Inside a mower's wheel, three planets drive an internal gear that turns with the hub; please design that gear. The planets have 29 teeth, module 0.8, 20 degrees, and run 19.2 mm from the wheel's axis. The hub's bore is 78 mm. The gear is clamped between the ends of six columns and six posts, 8 mm apart, by M3 screws that pass through it on a 70 mm circle, evenly spaced. From the posts' ends, the planets' teeth reach from 0.5 to 7.5 mm. At peak the gear passes 3 N m to the hub, in both directions, which is about 33 N at each planet. The stage is greased for life and sealed. One per wheel, 30,000 a year.

Planets of 29 teeth on a 19.2 mm orbit need a ring pitch radius of 19.2 + 11.6 = 30.8 mm, so 77 teeth.

Cutting internal teeth is slow. Pressing and sintering forms them together with the six screw holes, and 33 N a mesh is little for sintered steel. The shape is a plain ring, 8 mm wide, the same all through, which suits the press.

The outside is 77.85 mm, a slip fit that centres it in the hub. The tooth spaces reach 1.3 modules beyond the pitch circle, which leaves 0.24 mm over the planets' tips, and their corners are rounded by 0.25 mm. The 3.3 mm holes then keep 1.5 mm of metal to the tooth roots and 2.3 mm to the outside. The screws' clamping passes the torque; 3 N m at 35 mm is only 14 N a screw.

CAD program (FreeCAD, mm):

```python
"""Ring gear."""

import math
import FreeCAD as App
import Part
from FreeCAD import Vector

MODULE, PRESSURE_ANGLE = 0.8, 20
SHELL_BORE = 78
BOLT_R = 35
BOLTS = 6
SUN_TEETH, PLANET_TEETH = 19, 29
RING_TEETH = SUN_TEETH + 2 * PLANET_TEETH
RING_W = 8


def polar(radius, degrees):
    return Vector(radius * math.cos(math.radians(degrees)), radius * math.sin(math.radians(degrees)), 0)


def circle_of(radius, count, start=0):
    return [polar(radius, start + 360 * k / count) for k in range(count)]


def gear_outline(teeth, backlash, addendum, dedendum):
    """Involute spur teeth, with one tooth on +x."""
    pitch = MODULE * teeth / 2
    base, tip, root = pitch * math.cos(math.radians(PRESSURE_ANGLE)), pitch + addendum * MODULE, pitch - dedendum * MODULE
    involute = lambda r: math.sqrt((r / base) ** 2 - 1) - math.acos(base / r)
    half = lambda r: math.degrees((math.pi * MODULE - backlash) / (4 * pitch) + involute(pitch) - involute(r))
    middle = (root + tip) / 2
    edges = []
    for k in range(teeth):
        at = 360 * k / teeth
        rising = [polar(r, at - half(r)) for r in (root, middle, tip)]
        falling = [polar(r, at + half(r)) for r in (tip, middle, root)]
        edges.append(Part.Arc(*rising).toShape())
        edges.append(Part.LineSegment(rising[-1], falling[0]).toShape())
        edges.append(Part.Arc(*falling).toShape())
        edges.append(Part.LineSegment(falling[-1], polar(root, at + 360 / teeth - half(root))).toShape())
    return Part.Face(Part.Wire(edges))


BOLT_SPOTS = circle_of(BOLT_R, BOLTS, 30)
RING_D, RING_HOLE = SHELL_BORE - 0.15, 3.3


def ring_teeth():
    """The room inside the ring, with rounded roots."""
    room = gear_outline(RING_TEETH, backlash=-0.08, addendum=1.3, dedendum=0.8).extrude(Vector(0, 0, RING_W))
    corners = [
        e for e in room.Edges
        if abs(e.CenterOfMass.z - RING_W / 2) < 0.001
        and math.hypot(e.CenterOfMass.x, e.CenterOfMass.y) > MODULE * RING_TEETH / 2
    ]
    return room.makeFillet(0.25, corners)


ring = Part.makeCylinder(RING_D / 2, RING_W)
ring = ring.cut(ring_teeth())
ring = ring.cut([Part.makeCylinder(RING_HOLE / 2, RING_W, spot) for spot in BOLT_SPOTS])

result = ring
Part.show(result)
```
